A vacuum pump of 39.6 kg stands on this base, either on a workshop floor or bolted into an existing frame. Heights are from the floor, x from the centreline, y rearwards from the front face of the pump's upright support.

- Support: its flat foot rests at height 31 mm and has M8 threads from below at x ±68, y 20 and 58.
- Feet: rubber, 25 mm across and 12 mm tall, with M5 screws from below, at x ±66, y −68 and 180.
- Frame bolts: M10 at x ±70, y −99 and 211.
- Cooling air: the fan draws from below, through an opening above the base at x ±48, y 92 to 116.
- Load: 388 N. On an uneven floor, two feet may carry it all.
- Room: height up to 31.5 mm, width up to 225 mm.
- Quantity: 3,000 a year.

The base has to join three bolt patterns and let air through, all under a height of 31 mm. At 3,000 a year a die pays, so I make it a pressure die casting in A380: a tray open underneath, with 4 mm walls and 2° of draft.

- **Ribs** run across at the feet and support screws, and lengthwise between front and rear feet. They carry up to 194 N a foot (388 / 2) to the support.
- **Support screws** sit in 16 mm recesses from below, with 10 mm of metal under their heads.
- **Frame slots** are open at the ends. The base ends 7 mm beyond the bolt centres, so a closed 12 mm hole would leave 1 mm of metal. As cast they are 11.9 mm wide at the narrowest, which passes M10 without machining.
- **Air** enters under the rim, 8 mm above the floor, and rises through a 96 × 24 mm window. On a frame the feet stay on, and a spacer 8 mm thick and 20 mm across must go under each slot. Without spacers the bolts would pull against soft rubber and bend the base's ends; without feet the rim would lie on the frame and could shut the air out.

Only the top face, holes, threads and window are machined.

The part in CadQuery (millimetres):

```python
"""Base."""

import math
import cadquery as cq

SHAFT_HEIGHT = 135
PITCH = {5: 0.8, 6: 1, 8: 1.25}
CLEAR = {5: 5.5, 6: 6.6, 8: 9}
DIE_STOCK = 0.6
THREAD = {"casing": 22, "frame": 10, "plug": 14, "tie rod": 17, "flange": 12.5, "plate": 18, "base": 23, "motor": 17, "foot": 8,
          "handle": 9.5, "guide": 12, "needle": 11, "stop": 17, "oilway": 13, "deck": 10.5, "reed": 9, "shroud": 10, "eye": 17, "oil pump": 9, "hub": 10, "earth": 11}  # tapped depths
WALL = 4
SUPPORT_BACK = -92
SUPPORT_BOTTOM = -104
MOTOR_FACE = -122
RECESS_FLOOR = MOTOR_FACE + 6
BASE_SCREWS = [(x, z) for x in (-68, 68) for z in (-58, -20)]
AIR_INLET = 96
BASE_ENDS, BASE_FLAT, BASE_HALF, BASE_END_HALF = (-106, 218), (-6, 99), 88, 82
BASE_UNDER, BASE_END_TOP, BASE_LUG, BASE_SEAT = 8, 24, 17.5, 21
BASE_TOP = SHAFT_HEIGHT + SUPPORT_BOTTOM
MOUNT, MOUNT_SLOT = (140, 310), 12
FEET = [(x, y) for x in (-66, 66) for y in (-68, 180)]
FOOT_H = 12


def holes(points, z, d, depth):
    return cq.Workplane("XY", origin=(0, 0, z)).pushPoints(points).circle(d / 2).extrude(depth)


def bosses(points, d, start, end, draft=2):
    """Round bosses along z that narrow from start to end."""
    height = abs(end - start)
    boss = cq.Workplane(obj=cq.Solid.makeCone(d / 2, d / 2 - height * math.tan(math.radians(draft)), height))
    if end < start:
        boss = boss.mirror("XY")
    cone = boss.val()
    return cq.Workplane("XY", origin=(0, 0, start)).pushPoints(points).eachpoint(lambda loc: cone.moved(loc), True)


def blend(body, r):
    """Fillets the inside corners of a casting."""
    solid = body.val()

    def is_inside_corner(edge):
        faces = edge.ancestors(solid, "Face").Faces()
        middle = edge.positionAt(0.5)
        n0, n1 = faces[0].normalAt(middle), faces[-1].normalAt(middle)
        # just beside an inside corner there is metal, beside an outside one there is none
        return n0.cross(n1).Length > 0.5 and solid.isInside(middle + (n0 - n1) * 0.01)

    return body.edges().filter(is_inside_corner).fillet(r)


def drafted(sketch, start, end, draft):
    """A prism along z that narrows from start to end."""
    prism = cq.Workplane("XY").placeSketch(sketch).extrude(abs(end - start), taper=draft)
    if end < start:
        prism = prism.mirror("XY")
    return prism.translate((0, 0, start))


def patch(x0, x1, y0, y1, r=0):
    sketch = cq.Sketch().push([((x0 + x1) / 2, (y0 + y1) / 2)]).rect(abs(x1 - x0), abs(y1 - y0)).reset()
    if r:
        sketch = sketch.vertices().fillet(r).reset()
    return sketch


def base_form(inset):
    """The base's outside, or with an inset the hollow under it."""
    (y0, y1), (f0, f1), middle = BASE_ENDS, BASE_FLAT, sum(BASE_ENDS) / 2
    side = [(BASE_END_HALF - inset, y0 + inset), (BASE_HALF - inset, f0), (BASE_HALF - inset, f1), (BASE_END_HALF - inset, y1 - inset)]
    plan = cq.Sketch().polygon(side + [(-x, y) for x, y in side[::-1]] + side[:1]).vertices("<Y or >Y").fillet(3).reset()
    form = drafted(plan, BASE_UNDER, BASE_TOP + DIE_STOCK - inset, 2)

    # the top slopes down to both ends
    top, drop = BASE_TOP - inset, BASE_TOP - BASE_END_TOP
    for end, flat in ((y0, f0), (y1, f1)):
        wedge = [(2 * flat - end, top + drop), (2 * end - flat, top - 2 * drop), (2 * end - flat, top + drop)]
        form = form.cut(cq.Workplane("YZ").polyline(wedge).close().extrude(100, both=True))

    lug = drafted(patch(-20 - inset, 20 + inset, -21 - inset, 21 + inset, 8 + inset), BASE_TOP, BASE_LUG - inset, 3).val()
    slot = drafted(cq.Sketch().slot(20, MOUNT_SLOT + 0.6 + 2 * inset, 90), BASE_LUG + 1, BASE_UNDER - 1, 2).val()
    mounts = cq.Workplane("XY", origin=(0, middle, 0))
    form = form.cut(mounts.rarray(*MOUNT, 2, 2).eachpoint(lambda loc: lug.moved(loc), True))
    return form.cut(mounts.rarray(MOUNT[0], MOUNT[1] + 20, 2, 2).eachpoint(lambda loc: slot.moved(loc), True))


BASE_HOLES = [(x, -z) for x, z in BASE_SCREWS]
AIR_WINDOW = (-AIR_INLET / 2, AIR_INLET / 2, -SUPPORT_BACK, -RECESS_FLOOR, 7)


def base_casting():
    hollow = base_form(WALL)  # ribs and bosses
    ribs = [patch(-100, 100, y - 2.2, y + 2.2) for y in sorted({y for _, y in FEET + BASE_HOLES} | {-24, 120})]
    for rib in ribs + [patch(x - 2.2, x + 2.2, FEET[0][1], FEET[1][1]) for x in (FEET[0][0], FEET[2][0])]:
        hollow = hollow.cut(drafted(rib, BASE_TOP, FOOT_H, 2))
    for x, y in FEET:
        hollow = hollow.cut(drafted(patch(x - 6, x + 6, y - 9.5, y + 9.5, 2), BASE_TOP, FOOT_H, 2))
    hollow = (
        hollow.union(bosses(FEET, 3.7, FOOT_H, FOOT_H + THREAD["foot"] + 2))
        .cut(bosses(BASE_HOLES, 24, BASE_TOP, FOOT_H))
        .union(bosses(BASE_HOLES, 16, BASE_UNDER, BASE_SEAT))
        .union(bosses(BASE_HOLES, CLEAR[8] - 0.6, BASE_SEAT, BASE_TOP - 2))
    )
    return blend(base_form(0).cut(hollow), 1)


base = (
    base_casting()
    .cut(cq.Workplane("XY", origin=(0, 0, BASE_TOP)).rect(400, 600).extrude(10))
    .cut(holes(BASE_HOLES, BASE_TOP, CLEAR[8], -12))
    .cut(holes(FEET, FOOT_H, 5, THREAD["foot"]))
    .cut(holes(FEET, FOOT_H, round(5 - PITCH[5] + 0.01, 1), THREAD["foot"] + 2.5 * PITCH[5]))
    .cut(cq.Workplane("XY").placeSketch(patch(*AIR_WINDOW)).extrude(BASE_TOP))
)

result = base
```
